Near a pool robot the supply cable tends to sink and get under the tracks. Two small floats on the cable prevent that. Each float consists of two of these pieces, closed round the cable.
- Cable: 11 mm across, soft sheath, already fitted with its plugs, so the float can't be threaded on.
- Each float lifts at least 0.4 N and must keep doing so for years, even if water creeps along the cable.
- It stays where it is put on the cable.
- Both pieces of a float must be the same, from one mould.
- No edges that catch on a pool ladder.
- Sun and chlorinated water; 80,000 pieces a year.

Water will always find its way along the cable, so I keep the cable's channel apart from the air. Two ribs run the length of the piece, and once two pieces are welded they shut off a chamber on each side. Together the chambers hold about 52 cm³, which gives 0.5 N.

Polypropylene is lighter than water and welds well. It must be a grade stabilised against ultraviolet light, since plain polypropylene turns brittle in the sun and the chambers would crack. The walls are 2 mm, and the float is 130 mm long and 38 across, with 12 mm radii at its ends so that it slides past a ladder.

The ribs stand 10 mm apart and the holes in the end walls are 10 mm across, so the closed float pinches the 11 mm sheath by 1 mm and stays in place.

To make both pieces the same, a tongue 1.2 mm high runs round one chamber and a matching step round the other. Turned over, each tongue meets the other piece's step and binds there for the weld. A tongue that binds by only 0.02 mm has too little to melt and would not weld tight, so on the side away from its chamber the tongue is 0.25 mm wider than the step, and this melts away. The last 0.3 mm of the tongue is narrower and goes freely into the step, to line the pieces up before the weld. The mould needs two plates and no slides.

The part in CadQuery (millimetres):

```python
"""Float half. Two ribs pinch the cable; once the halves are welded, they shut off an air chamber on each side. A tongue round one chamber binds in the other half's step."""

import cadquery as cq

STEP_H = 1.2
STEP_GRIP = 0.25  # the moulded tongue binds in the step by so much, which melts away in the weld
STEP_LEAD = 0.3  # the tongue's narrower tip, which lines the pieces up before the weld
CABLE_D = 11
CABLE_PINCH = 1
FLOAT_D, FLOAT_L, FLOAT_R, FLOAT_WALL = 38, 130, 12, 2
FLOAT_ROOF = 14.5  # of the air chambers


def pad(x0, x1, y0, y1, z0, z1, draft=0):
    """A rectangle at z0, drawn out to z1; it narrows by the draft on the way."""
    return (
        cq.Workplane("XY", origin=((x0 + x1) / 2, (y0 + y1) / 2, z0))
        .rect(abs(x1 - x0), abs(y1 - y0))
        .extrude(z1 - z0, taper=draft)
    )


def float_body(inset=0):
    return (
        cq.Workplane("XY")
        .cylinder(FLOAT_L - 2 * inset, FLOAT_D / 2 - inset)
        .edges("%CIRCLE")
        .fillet(FLOAT_R - inset)
        .rotate((0, 0, 0), (0, 1, 0), 90)
    )


near, step = (CABLE_D - CABLE_PINCH) / 2, FLOAT_WALL / 2


def chamber(grow, z):
    """The mouth of the air chamber on +y, grown all round and drawn out from the parting plane to z."""
    x = FLOAT_L / 2 + grow - FLOAT_WALL
    return (
        pad(-x, x, near + FLOAT_WALL - grow, FLOAT_D / 2 + grow - FLOAT_WALL, 0, z)
        .edges("|Z and >Y")
        .fillet(FLOAT_R + grow - FLOAT_WALL)
    )


room = float_body(FLOAT_WALL)
for side in (1, -1):
    room = room.cut(pad(-FLOAT_L, FLOAT_L, side * near, side * (near + FLOAT_WALL), 0, FLOAT_D, draft=-0.6))
    room = room.cut(pad(-FLOAT_L, FLOAT_L, side * (near + 1), side * FLOAT_D, FLOAT_ROOF, FLOAT_D))

cable = cq.Workplane("XY").cylinder(FLOAT_L + 2, near).rotate((0, 0, 0), (0, 1, 0), 90)
tongue = chamber(step + STEP_GRIP, STEP_LEAD - STEP_H).cut(chamber(0.1, STEP_LEAD - STEP_H))
tip = chamber(step - 0.1, -STEP_H).cut(chamber(0.1, -STEP_H))

half = (
    float_body()
    .cut(room)
    .cut(cable)
    .intersect(pad(-FLOAT_L, FLOAT_L, -FLOAT_D, FLOAT_D, 0, FLOAT_D))
    .union(tongue)
    .union(tip)
    .cut(chamber(step, STEP_H + 0.1).rotate((0, 0, 0), (0, 0, 1), 180))
)

result = half
```
